A treadmill's console is carried by two arms that continue the handrails upward. 40,000 arms a year.

The datum is the knee, where the centre lines of handrail and arm meet; distances run up the arm.
- The handrail is level, a steel tube 60 mm high, 30 mm wide, 2 mm thick, with 8 mm corners. The arm rises from it at 46 degrees, and the joint should be smooth and closed.
- A 40 x 20 mm steel beam between the arms meets the inner face, centred at 144 mm and 5 mm below the centre line.
- A plastic cover encloses the arm and ends at about 220 mm. Its two screw bosses, for 4.2 mm tapping screws, stand on the arm's top face at 50 and 125 mm. The cover hides them from above.
- A user may lean on the console with 500 N, half on each arm, up to 400 mm from the knee.

A smooth knee needs equal sections on both sides of the cut, so the arm is the handrail's own 30 x 60 x 2 tube in S235. Its lower end is sawn at 23 degrees, half the bend, and the two tubes are welded edge to edge. Bending one long tube would save the weld, but not at so tight a knee.

Strength doesn't decide anything here: 250 N at 400 mm is 100 N·m, and on a modulus of 4.6 cm³ that is 22 MPa, and about 24 at the lower screw holes.

The arm is 205 mm long. That carries it about 40 mm past the beam's upper edge, so there is room to weld all round, and it ends inside the cover.

The cover's screws have to come from below. Each place has a 4.5 mm hole in the top wall and a 10 mm hole opposite, which passes the head and the screwdriver, so a screw clamps one wall only.

The model, in CadQuery:

```python
"""Console arm."""

from math import radians, sin, tan
import cadquery as cq

CLEAR = 4.5
ACCESS = 10


def one_wall(part, xs, d, access=ACCESS):
    """A screw clamps only the tube's top wall; its head and the tool pass through the bottom wall."""
    points = [(x, 0) for x in xs]
    part = part.faces(">Z").workplane(origin=(0, 0, 0)).pushPoints(points).hole(d, 4)
    return part.faces("<Z").workplane(origin=(0, 0, 0)).pushPoints(points).hole(access, 4)


SIDE_W = 30
HANDRAIL_Z = 982
HANDRAIL_H = 60
SLOPE = 46
CONSOLE_Z = 1065
KNEE = (HANDRAIL_Z - CONSOLE_Z) * sin(radians(SLOPE))  # along the arm
COVER_BOSS_X = (-10, 65)
WALL = 2
LENGTH = 205
R = 8

part = (
    cq.Workplane("YZ", origin=(-40, 0, 0))
    .rect(SIDE_W, HANDRAIL_H)
    .extrude(LENGTH + 80)
    .edges("|X")
    .fillet(R)
)
bore = (
    cq.Workplane("YZ", origin=(-40, 0, 0))
    .rect(SIDE_W - 2 * WALL, HANDRAIL_H - 2 * WALL)
    .extrude(LENGTH + 80)
    .edges("|X")
    .fillet(R - WALL)
)

# side view: bevelled at the knee, square at the far end
lean = HANDRAIL_H * tan(radians(SLOPE / 2))
side = (
    cq.Workplane("XZ")
    .polyline([(-lean, -HANDRAIL_H), (LENGTH, -HANDRAIL_H), (LENGTH, HANDRAIL_H), (lean, HANDRAIL_H)])
    .close()
    .extrude(SIDE_W, both=True)
)

part = part.cut(bore).intersect(side)
result = one_wall(part, [x - KNEE for x in COVER_BOSS_X], CLEAR)
```
